The middle bay of an oak cabinet needs a rear panel that closes it and keeps the body square while it is carried.

Two dividers stand 570 mm apart. Each has a groove 5 deep and 6.6 wide, open at the top, and the panel slides down these before the cabinet's top goes on. The top's underside is 1,094 above the floor. The panel covers the rear edges of the bottom board (84 to 103) and of a drawer deck (865 to 884), and is held to each by three 3 mm countersunk screws, on the centre line and 230 either side, at mid-thickness. Nothing may stand proud behind the screws' heads.

The room's humidity runs from 30 to 65%, which moves solid oak 0.75% each way across the grain. The inside is seen when the door is open. Yearly need: 300.

Solid oak with upright grain would change by 579 x 0.75% = 4.3 mm each way, and the grooves are only 5 deep. Plywood hardly moves, so it can be screwed fast at six points and brace the body. I take 6 mm sheet with an oak veneer, varnished, which leaves 0.6 in the groove for coat and sheet tolerance.

The panel is 579 wide, so each edge sits 4.5 deep in its groove with 0.5 of play. It is 1,009 high, from the underside of the bottom board to 1 mm below the top, so the top can close without touching it.

The screw holes are 3.4 with countersinks, at heights 93.5 and 874.5, in the middle of the two boards behind which they lie. A router drills them and cuts the outline in one setting.

The model, in CadQuery:

```python
"""Centre back."""

import cadquery as cq

WIDTH = 1900
HEIGHT = 1110
FRAME_W = 65
T, TOP_T = 19, 16                          # panels and fronts; the top
GAP = 3
TOP_Z = HEIGHT - TOP_T
BAY = (WIDTH - 2 * FRAME_W - GAP) / 3
OPENING = BAY - T
BOTTOM_Z, DECK_Z = 84, 865                 # undersides of bottom and decks
PLY, BACK_GROOVE = 6, 5
END_PLAY = 0.5
BACK_SCREW_X = (-230, 0, 230)
BACK_SCREWS = [(x, z + T / 2) for x in BACK_SCREW_X for z in (BOTTOM_Z, DECK_Z)]
SMALL_D = 3
SMALL_CLEAR = 3.4

width = OPENING

back = (
    cq.Workplane("XY", origin=(0, 0, BOTTOM_Z))
    .box(
        width + 2 * (BACK_GROOVE - END_PLAY),
        PLY,
        TOP_Z - 2 * END_PLAY - BOTTOM_Z,
        centered=(True, False, False),
    )
    .copyWorkplane(cq.Workplane("ZX", origin=(0, PLY, 0)))
    .pushPoints([(z, x) for x, z in BACK_SCREWS])
    .cskHole(SMALL_CLEAR, 2 * SMALL_D, 90)
)

result = back
```
